A crop-spraying drone has two 15 L plastic tanks, each filled through a neck on top. This cap closes the neck, and carries the valve that lets air in as the tank empties.

- Neck: 93 mm outside, 80 mm bore. Datum: its rim.
- Thread on the neck: right-hand, two turns of a trapezoid ridge 2.1 mm high, 5 mm pitch, 1.2 mm wide on top with 30 degree flanks, from 8 to 18 mm below the rim.
- The neck's size may stray by 0.47 mm a side.
- Gasket: 97 × 80 × 2.5 mm, pressed to 2 mm on the rim. It must stay in the cap when the cap is off.
- Valve: stem for a 10 mm hole in a 3 mm wall, under a 26 mm umbrella that covers the outlet ports and opens at 0.03 bar.
- Turned by wet gloves; exposed to farm chemicals and sun.
- 500 a year.

Gloves and a loose neck set the shape. The cap is 118 mm across, with twelve hollows about 2.4 mm deep for the fingers.

PP resists the chemicals and moulds well. Plain PP turns brittle in the sun, so the cap needs a black grade stabilised against UV. The bore is moulded plain and the thread is then cut on a lathe, which saves an unscrewing core at 500 a year. The thread has 0.8 mm of play a side, against the neck's 0.47.

Above the thread the bore opens to 99 mm for 7 mm. The 97 mm gasket snaps in there and cannot fall back through the 94.6 mm thread bore.

A ring groove from below parts the skirt into a threaded inner wall and a gripped outer one, so that neither is a thick lump that would sink. The outer wall keeps about 1.7 mm behind the finger hollows.

The top is 3 mm thick, as the valve needs. Four 3 mm ports on a 9 mm radius lie inside the umbrella's sealing rim.

The model, in CadQuery:

```python
"""Filler cap. z = 0 on top of the pressed gasket, 2 mm above the neck's rim; z points up."""

import math
import cadquery as cq

WALL = 3
RIDGE_PITCH, RIDGE_TOP = 5, 1.2  # the coarse thread of the tank's neck
TANK_FORM = (2.1, 0.8)
RIDGE_START, RELIEF = 10, 7  # from the floor of the nut
NECK_D = 93
CAP_D = 118
CAP_H = 30
CAP_LOBES = 12
VENT_D = 10
VENT_PORTS = (4, 3, 9)


def turned(profile):
    """A body of revolution from (radius, height) points."""
    return cq.Workplane("XZ").polyline(profile).close().revolve(360, (0, 0, 0), (0, 1, 0))


def ridge(d, start, turns, high):
    """A right-hand trapezoid thread on a core of diameter d, rising from start."""
    r = d / 2
    section = [(r + u, start + s * (RIDGE_TOP / 2 + (high - u) * slope(30))) for u, s in ((-0.3, -1), (high, -1), (high, 1), (-0.3, 1))]
    helix = cq.Wire.makeHelix(RIDGE_PITCH, RIDGE_PITCH, r, center=cq.Vector(0, 0, start))
    turn = cq.Workplane("XZ").polyline(section).close().sweep(helix, isFrenet=True, clean=False)
    return [turn.translate((0, 0, k * RIDGE_PITCH)) for k in range(turns)]


def groove_start(play):
    """Where the nut's groove starts, from its floor: the nut is tight, so its play lies behind the bearing flank."""
    return round(RIDGE_START - RIDGE_PITCH - play * slope(30) + 0.1, 2)


def slope(degrees):
    return math.tan(math.radians(degrees))


def coarse_nut(d, form, deep):
    """The room in a nut with the coarse thread, from its floor up: bored, relieved and threaded."""
    high, play = form
    r = d / 2 + play
    return [turned([(0, 0), (r + high + 0.1, 0), (r + high + 0.1, RELIEF), (r, RELIEF), (r, deep - 1), (r + 1, deep), (0, deep)]),
            *ridge(2 * r, groove_start(play), math.ceil(deep / RIDGE_PITCH), high)]


low, r = WALL - CAP_H, NECK_D / 2

cap = cq.Workplane(
    obj=cq.Solid.makeCone(CAP_D / 2, CAP_D / 2 - CAP_H * slope(1.5), CAP_H, pnt=cq.Vector(0, 0, low))
)
cap = cap.edges(">Z").fillet(2.5)

lobe = cq.Workplane(
    obj=cq.Solid.makeCone(10 - CAP_H * slope(1), 10, CAP_H, pnt=cq.Vector(CAP_D / 2 + 7, 0, low))
)
for k in range(CAP_LOBES):
    cap = cap.cut(lobe.rotate((0, 0, 0), (0, 0, 1), k * 360 / CAP_LOBES))

cap = cap.cut(turned([(r + 5.1, low), (r + 5.5, 0), (r + 7.7, 0), (r + 8.3, low)]))

for room in coarse_nut(NECK_D, TANK_FORM, -low):
    cap = cap.cut(room.rotate((0, 0, 0), (1, 0, 0), 180))

count, size, reach = VENT_PORTS
cap = cap.cut(cq.Workplane("XY").circle(VENT_D / 2).extrude(WALL))
cap = cap.cut(cq.Workplane("XY").polarArray(reach, 45, 360, count).circle(size / 2).extrude(WALL))

result = cap
```
